This hollow shaft carries the rotor of a robot joint's motor and drives its gear and brake. z runs from the joint's mouth, in mm.

- Wave generator: bore 42 with one flat 1 deep, z 9.8 to 47; a 42 x 1.75 circlip holds its front.
- Seal lip for Ø45, within z 50 to 58.
- Ball bearings 45 x 68 x 12 at z 60 and z 138.
- Magnet rotor, bore 52, z 82 to 126, bonded.
- Brake hub, z 152 to 182, and code ring, z 182 to 188: bore 42, same flat; the ring has an M3 set screw.
- Thin bearing 30 x 37 x 4, inside the tail, ending at z 192.

A slower Ø32 tube passes right through. Free length is z 3 to 192. Peak torque is 10.2 N m, top speed 3220 rpm; the front runs in grease. 240 a year.

Everything here shares one axis, so the shaft is turned, its flats are milled, and the running seats are ground. I use 42CrMo4 because it can be hardened under the seal lip. At 3220 rpm the lip rubs at 7.6 m/s, which calls for 55 HRC, and the steel as delivered has only about 30. So I have the lip's track, z 50 to 58, induction hardened to at least 55 HRC ahead of grinding, with 0.5 mm of hard depth left after it; the grinding also takes out what the heat has warped there. Torque is no issue: at the front flat, where the wall is 3 mm, 10.2 N m gives less than 2 MPa.

The 34 mm bore leaves 1 mm round the passing tube. Outside, the diameters fall from the middle toward both ends: 52 for the magnets, 45 for the bearings, 42 for the hubs. Each piece slides over the smaller seats to its shoulder; the code ring stops on the brake hub. A Ø56 collar at z 79 to 82 stops the magnets, whose seat is 0.04 mm under size for the bond.

The journals are 45.01 mm, a light press for the bearings. Flats only 1 mm deep drive the hubs, because a keyway would cut far into a 4 mm wall. The tail is bored to 37.02 mm, so the thin bearing's outer ring can be bonded in.

The model, in build123d:

```python
"""Large rotor shaft."""

import math
from types import SimpleNamespace
from build123d import *

SLIP = 0.04  # a pilot's or a bonded seat's play, off the shaft
CLOSE, SNUG = 0.02, 0.01  # the play of what centres the rotor in its gear: turned, and ground or on a bearing
LEAD = 0.5  # lead-in chamfer
GEAR_EFFICIENCY = 0.7
BOARD = 1.6
CARRIER_T = 5
BOSS_W = 8
BOSS_H = 3
CAP_POST = 15  # spacers between the drive board and the cap
TAIL_W = 4
MOTOR_RING_W = 6
OUTPUT_RING_W = 8
MOUTH_SEAT = 4


def joint_size(**sizes):
    """One size of joint. z runs from the housing's mouth toward its cap, x toward its neck."""
    j = SimpleNamespace(**sizes)
    j.mouth_bore = j.gear_d + 2
    j.seat_bore = j.sleeve_d + 1
    j.z_spline = 2
    j.z_ring = j.z_spline + j.spline_w + 2
    j.z_brim = j.z_ring + j.ring_w
    j.z_sleeve = j.z_brim + j.brim
    j.z_seat = j.z_sleeve + j.sleeve_flange
    j.z_pilot = j.z_sleeve - j.pilot
    j.z_front = j.z_sleeve + 1
    j.z_nose = j.z_front - 2 - j.seal_w
    j.z_floor = j.z_front + j.bearing_w
    j.z_stack = j.z_floor + j.coil + 3
    j.z_rear = j.z_stack + j.stack + j.coil + 5
    j.z_back = j.z_rear + j.bearing_w + 4
    j.z_code = j.z_back + j.brake_h + 2
    j.z_tail = j.z_code + MOTOR_RING_W + TAIL_W
    j.z_end = j.z_tail + 1 + OUTPUT_RING_W
    j.z_reader = j.z_end + 3
    j.z_carrier = j.z_reader + BOARD + CARRIER_T
    j.z_drive = j.z_carrier + BOSS_H
    j.z_cap = j.z_drive + BOARD + CAP_POST
    j.z_web = j.z_spline - j.web
    j.z_tube = j.z_web - MOUTH_SEAT
    j.end_d = j.shaft_d - 3
    j.rear_pcd = (j.sleeve_d + j.stator_d) // 2
    j.neck_bore = j.spigot - 6
    j.tube_bore = j.tube_d - 2 * j.tube_wall
    j.bush_hole = j.drive.hole - 4
    j.journal = j.tube_d - 2
    j.tail = SimpleNamespace(shaft_d=j.journal, race_in=j.journal + 2.2, race_out=j.tail_d - 2.2, bearing_d=j.tail_d, bearing_w=TAIL_W)
    j.post_pcd = j.carrier_d - BOSS_W
    j.turns = j.ratio + 1  # of the rotor to one of the circular spline
    j.rated = min(j.gear_nm, round(j.motor_nm * j.turns * GEAR_EFFICIENCY))
    j.peak_amps = math.ceil(j.amps * j.peak / (j.motor_nm * j.turns * GEAR_EFFICIENCY))
    return j


LARGE_DRIVE = SimpleNamespace(d=140, hole=24, minus=(58, 2), plus=(55, 17), outlet=(49, 32), motor=-54, pitch=24,
                              shaft_bus=(-30, 14), neck_bus=(52, -12), encoder=(-50, 28), brake=(-18, 58), bridge=-35, pad=(70, 22))
LARGE = joint_size(  # J1 and J2
    name="Large", barrel=216, mouth=204, taper=10, blend=4, neck_z=118, neck_x=128, rim=210, slant=10, top=256, crown=22,
    wall=6, shoulder=14, spigot=178, play=0.06, spigot_l=20, radial_m=6, radial_n=12, radial_at=12, radial_l=25, key_l=10, pocket=156, web=12, collar=9, cord=3,
    size=45, ratio=160, gear_d=190, gear_pcd=180, gear_m=6, gear_n=18, gear_l=55, ring_w=32, brim=4, pilot=2, teeth_d=114,
    spline_d=155, spline_w=19, spline_pcd=140, spline_m=8, spline_n=12, spline_l=25, gear_grams=6900, gear_nm=819, peak=1147, speed=120,
    sleeve_d=148, sleeve_flange=9, stator_d=130, rotor_d=79, rotor_bore=52, stack=44, coil=7, watts=2500, motor_nm=7.6, amps=58, motor_grams=3300,
    shaft_d=45, shaft_bore=34, bearing="6909", bearing_d=68, bearing_w=12, race_in=52, race_out=61, seal_d=60, seal_w=8,
    tube_d=32, tube_wall=4, tail_bearing="6706", tail_d=37, clip_root=39.5, clip_t=1.75, clip_at=4, rear_m=4, rear_l=25, lead_r=55, lead_hole=7, lead_d=5.5,
    brake_d=96, brake_h=26, brake_pcd=84, brake_m=4, brake_l=35, brake_nm=7, brake_grams=950,
    carrier_d=128, carrier_bore=116, window=48, drive=LARGE_DRIVE, core_d=5.5, lane=3.3, bundle=12.2, drop_r=84)


def outline(corners, plane=Plane.XY):
    """A face through corners (u, v); a third number is a chamfer there, or a radius if it is negative."""
    spots, runs = [Vector(c[0], c[1]) for c in corners], []
    for k, corner in enumerate(corners):
        at, size = spots[k], corner[2] if len(corner) > 2 else 0
        back, on = (spots[k - 1] - at).normalized(), (spots[(k + 1) % len(spots)] - at).normalized()
        half = math.radians(back.get_angle(on)) / 2
        if size < 0:
            reach = -size / math.tan(half)
            runs.append([at + back * reach, at + (back + on).normalized() * (size - size / math.sin(half)), at + on * reach])
        else:
            runs.append([at + back * size, at + on * size] if size else [at])
    edges = []
    for run, following in zip(runs, runs[1:] + runs[:1]):
        if len(run) > 1:
            edges.append(Edge.make_line(*run) if len(run) == 2 else Edge.make_three_point_arc(*run))
        edges.append(Edge.make_line(run[-1], following[0]))
    return Face(Wire(edges)).moved(Location(plane))


def half_section(*corners):
    """The half section of a round piece, from corners (diameter, z)."""
    return outline([(c[0] / 2, *c[1:]) for c in corners], Plane.XZ)


FLAT = 1  # depth of the flats that drive the wave generator and the brake


def shaft_ends(j):
    """Where the shaft starts, where its front end meets the journal, and where its tail leaves the other."""
    return j.z_spline + 2, j.z_nose - 3, j.z_rear + j.bearing_w + 2


def clip_groove(j):
    """The groove for the circlip DIN 471 that holds the wave generator: root diameter, start and end."""
    z = shaft_ends(j)[0] + j.clip_at
    return j.clip_root, z, z + j.clip_t + 0.1


def shaft_section(j, stock=0):
    """The seal lip's track, seal_w long from z_nose, is induction hardened to at least 55 HRC before grinding, which leaves 0.5 mm of hard depth."""
    (start, hub, tail), journal, seat, collar = shaft_ends(j), j.shaft_d + 0.01 + 2 * stock, j.rotor_bore - SLIP, j.rotor_bore + 4
    front, end, floor, (root, z0, z1) = j.end_d - SNUG + 2 * stock, j.end_d - SLIP, j.z_tail - TAIL_W - 0.5, clip_groove(j)
    return half_section((j.shaft_bore, start, 0.3), (front, start, LEAD + stock), (front, z0), (root, z0), (root, z1), (front, z1), (front, hub), (journal, hub, 0.8 + stock), (journal, j.z_floor),
                        (seat, j.z_floor, 0.3), (seat, j.z_stack - 3), (collar, j.z_stack - 3, 0.3), (collar, j.z_stack, 0.3), (seat, j.z_stack), (seat, j.z_rear, LEAD), (journal, j.z_rear),
                        (journal, tail, 0.8 + stock), (end, tail), (end, j.z_tail, 0.3), (j.tail_d + CLOSE, j.z_tail, 0.3), (j.tail_d + CLOSE, floor), (j.shaft_bore, floor))


def shaft_flats(j):
    start, hub, tail = shaft_ends(j)
    return [(start - 1, hub - 1), (tail + 1, j.z_tail + 1)]


j = LARGE

with BuildPart() as piece:
    revolve(shaft_section(j), Axis.Z)
    for z0, z1 in shaft_flats(j):
        with Locations((j.end_d / 2 - FLAT, 0, z0)):
            Box(5, j.end_d, z1 - z0, align=(Align.MIN, Align.CENTER, Align.MIN), mode=Mode.SUBTRACT)

result = piece.part
```
